- Four of these hang a drone's battery box between its legs; 480 a year.
- Each grips a carbon leg, 20 mm outside and 18 inside, that leans 22° from upright with its foot outward. The leg may not be drilled.
- Datum: a point on the leg's axis.
- A level beam end comes from inboard. It is 10 mm wide and 6 mm thick; its top face lies 16.7 mm below the datum, and its upright 5.5 mm hole 19.3 mm inboard. It ends 8 mm outboard of the hole, and from 10 mm inboard of the hole its top face rises.
- An M5 screw comes up through that hole and reaches 10 mm past the beam's top face.
- Load: 170 N straight down at the hole, from the battery and a snagged hose.
- The box is taken off from below with hand tools.
- Spray and detergent.

The leg leans and the beam is level, so the part has to turn 22° between them. I do that in the metal: a ring square to the leg, and an arm whose underside is cut level. The beam then lies flat and its screw stands upright.

The ring is 27 mm outside and 22 mm long, split by a 1.5 mm slit on the outboard side and pinched by an M4 screw 17 mm from the axis. Along the leg the load is 170 × cos 22° = 158 N. With 2 kN in the screw and a friction of 0.15, the two halves hold about 600 N.

The arm is 16 mm wide and has a blind M5 thread, 11.5 mm deep for the screw's 10.

6061-T6 is milled from a block: outline and bore first, the sloping seat from both flanks, then the slit. Inside corners have a 3.2 mm radius for the cutter. Anodising protects it.

CAD program (CadQuery, mm):

```python
"""Box clamp. The origin is the datum; z runs up the leg's axis, 22 degrees from upright, and x points outboard."""

import math
import cadquery as cq

PITCH = {2: 0.4, 3: 0.5, 4: 0.7, 5: 0.8, 6: 1.0, 8: 1.25}
CLEAR = {2: 2.4, 3: 3.4, 4: 4.5, 5: 5.5, 6: 6.6, 8: 8.4}
LEAD_IN = 0.5
TUBE_D = 20
SLIT = 1.5
PLATE_T = 1.5
LOWER_Z = 574
TRACK = 630
SKID_Z = 20
SPLAY = 22
LEG_TOP_Z = LOWER_Z - PLATE_T
LEG_TOP_X = TRACK / 2 - (LEG_TOP_Z - SKID_Z) * math.tan(math.radians(SPLAY))
M5_DEPTH = 11.5
PINCH_EAR = 6
BOX_CLAMP_RUN = 167
BOX_CLAMP_D, BOX_CLAMP_H, BOX_CLAMP_SCREW_X, BOX_POST_X = 27, 22, 17, 135
FLOOR_Z = 395
BEAM_TIP = 6


def spun(x, y, angle):
    """A point of the plane, turned about the origin."""
    c, s = math.cos(math.radians(angle)), math.sin(math.radians(angle))
    return x * c - y * s, x * s + y * c


def tapped(m, depth):
    """A blind thread, with its core hole three pitches deeper."""
    core, end = (m - PITCH[m]) / 2, depth + 3 * PITCH[m]
    profile = [(0, 0), (m / 2, 0), (m / 2, depth), (core, depth), (core, end), (0, end + 0.6 * core)]
    return cq.Workplane("XZ").polyline(profile).close().revolve(360, (0, 0), (0, 1))


def on_leg(x, z):
    """A level and an upright distance, seen from a leg."""
    return spun(x, z, -SPLAY)


BEAM_SEAT_Z = FLOOR_Z + BEAM_TIP
CLAMP_AT_X = LEG_TOP_X + BOX_CLAMP_RUN * math.sin(math.radians(SPLAY))
CLAMP_AT_Z = LEG_TOP_Z - BOX_CLAMP_RUN * math.cos(math.radians(SPLAY))
BOX_POST_AT = on_leg(BOX_POST_X - CLAMP_AT_X, BEAM_SEAT_Z - CLAMP_AT_Z)

x, z = BOX_POST_X - CLAMP_AT_X, BEAM_SEAT_Z - CLAMP_AT_Z

arms = (
    cq.Workplane("XY")
    .polyline([(-34, -8), (0, -8), (0, -PINCH_EAR), (22, -PINCH_EAR), (22, PINCH_EAR), (0, PINCH_EAR), (0, 8), (-34, 8)])
    .close()
    .extrude(BOX_CLAMP_H / 2, both=True)
)
envelope = (
    cq.Workplane("XZ")
    .polyline([on_leg(x - 8, z), on_leg(x + 60, z), on_leg(x + 60, z + 60), on_leg(x - 8, z + 60)])
    .close()
    .extrude(20, both=True)
)
slit = cq.Workplane("XY").box(20, SLIT, BOX_CLAMP_H).translate((15, 0, 0))
screw = cq.Workplane("XZ", origin=(BOX_CLAMP_SCREW_X, 0, 0))
post_thread = (
    tapped(5, M5_DEPTH)
    .rotate((0, 0, 0), (0, 1, 0), SPLAY)
    .translate((BOX_POST_AT[0], 0, BOX_POST_AT[1]))
)

clamp = (
    cq.Workplane("XY")
    .circle(BOX_CLAMP_D / 2)
    .extrude(BOX_CLAMP_H / 2, both=True)
    .union(arms)
    # Rounds the inside corners, as a mill leaves them.
    .edges("|Z")
    .edges(cq.selectors.BoxSelector((-13, -10, -1), (13, 10, 1)))
    .fillet(3.2)
    .intersect(envelope)
    .faces(">Z")
    .workplane(origin=(0, 0, 0))
    .cskHole(TUBE_D, TUBE_D + 2 * LEAD_IN, 90)
    .cut(slit)
    .cut(screw.circle(CLEAR[4] / 2).extrude(10))
    .cut(screw.circle(4 / 2).extrude(-10))
    .cut(post_thread)
)

result = clamp
```
